This shaft carries one drive wheel of a 50 kg mower outside its body. Distances run outward from the wall's outer face. Two bearings of 20 mm bore hold it, their inner rings from −62 to −42 and from 1 to 21 mm, each locked by set screws. The wheel's hub, bored 20 mm with a 6 mm keyway, fills 65 to 117 mm and must be clamped endways by an M8 bolt and an end plate. The wheel's centre is at 87 mm, where bumps press up with 515 N. A sprocket bolted to the hub surrounds the shaft at 22 mm with a 40 mm bore; its chain pulls with up to 507 N, but the drive torque goes directly into the hub. The shaft goes in from outside, works in wet grass, and is needed ten times a year.

With no drive torque to carry, bending decides. At the middle of the outer bearing it is 515 × 76 + 507 × 11 = 44.7 N m, or 57 MPa in a 20 mm shaft. Stainless 303 carries that easily, turns well and needs no coating on its seats.

The shaft is 181 mm long. Its seats are turned to 19.97 mm, so bearings and hub slide on. A 25 mm collar from 21 to 65 mm stops against the outer bearing's ring on one side and gives the hub its shoulder on the other, so no loose spacer is needed. It passes freely through the sprocket's bore.

The outer end stops at 116 mm, 1 mm inside the hub, so the end plate clamps the hub and not the shaft. An M8 thread 16 mm deep takes the bolt. A milled keyway, 6 × 36 mm and 3.5 mm deep, makes the shaft turn with the hub. Both bearing seats are turned in one chucking, so they run true to each other.

CAD program (CadQuery, mm):

```python
"""Axle. Origin: in its inner end, 65 mm inside the wall's outer face; z runs outward.

HALF_W and the constants that end in _X are measured from the mower's middle; the wall's outer face is at HALF_W.
"""

from math import radians, tan
import cadquery as cq

PITCH = {3: 0.5, 4: 0.7, 5: 0.8, 6: 1.0, 8: 1.25, 10: 1.5, 12: 1.75}
LEAD_IN = 0.5
HALF_W = 180
HUB_X = 245
AXLE_D, AXLE_PLAY, AXLE_COLLAR_D = 20, 0.03, 25
AXLE_X, AXLE_END_X, AXLE_THREAD, AXLE_CENTRE_D = 115, 296, 16, 5
AXLE_KEY, AXLE_KEY_X, AXLE_KEY_DEPTH = (6, 36), 274, 3.5  # DIN 6885 A
FLANGE_H = 21


def turned(*profile):
    """A half section (radius, z), revolved about z."""
    return cq.Workplane("XZ").polyline(profile).close().revolve(360, (0, 0, 0), (0, 1, 0))


def tapped_hole(d, depth):
    """A blind thread from z = 0 downward, with the rest of its core hole and the drill's point."""
    core, drilled = (d - PITCH[d]) / 2, depth + 2 * PITCH[d]
    return turned((0, 0), (d / 2, 0), (d / 2, -depth), (core, -depth), (core, -drilled), (0, -drilled - core * tan(radians(31))))


def axle_profile():
    r, c = (AXLE_D - AXLE_PLAY) / 2, LEAD_IN
    collar, hub, end = HALF_W + FLANGE_H - AXLE_X, HUB_X - AXLE_X, AXLE_END_X - AXLE_X
    big = AXLE_COLLAR_D / 2
    return [(r - 2 * c, 0), (r, 2 * c), (r, collar), (big - c, collar), (big, collar + c), (big, hub - c), (big - c, hub), (r, hub), (r, end - 2 * c), (r - 2 * c, end)]


end = AXLE_END_X - AXLE_X
axle = turned((0, AXLE_CENTRE_D / 2), (AXLE_CENTRE_D / 2, 0), *axle_profile(), (0, end))
axle = axle.cut(tapped_hole(8, AXLE_THREAD).translate((0, 0, end)))
keyway = (
    cq.Workplane("YZ", origin=(AXLE_D / 2 - AXLE_KEY_DEPTH, 0, AXLE_KEY_X - AXLE_X))
    .slot2D(AXLE_KEY[1], AXLE_KEY[0], 90)
    .extrude(AXLE_KEY[0])
)

result = axle.cut(keyway)
```
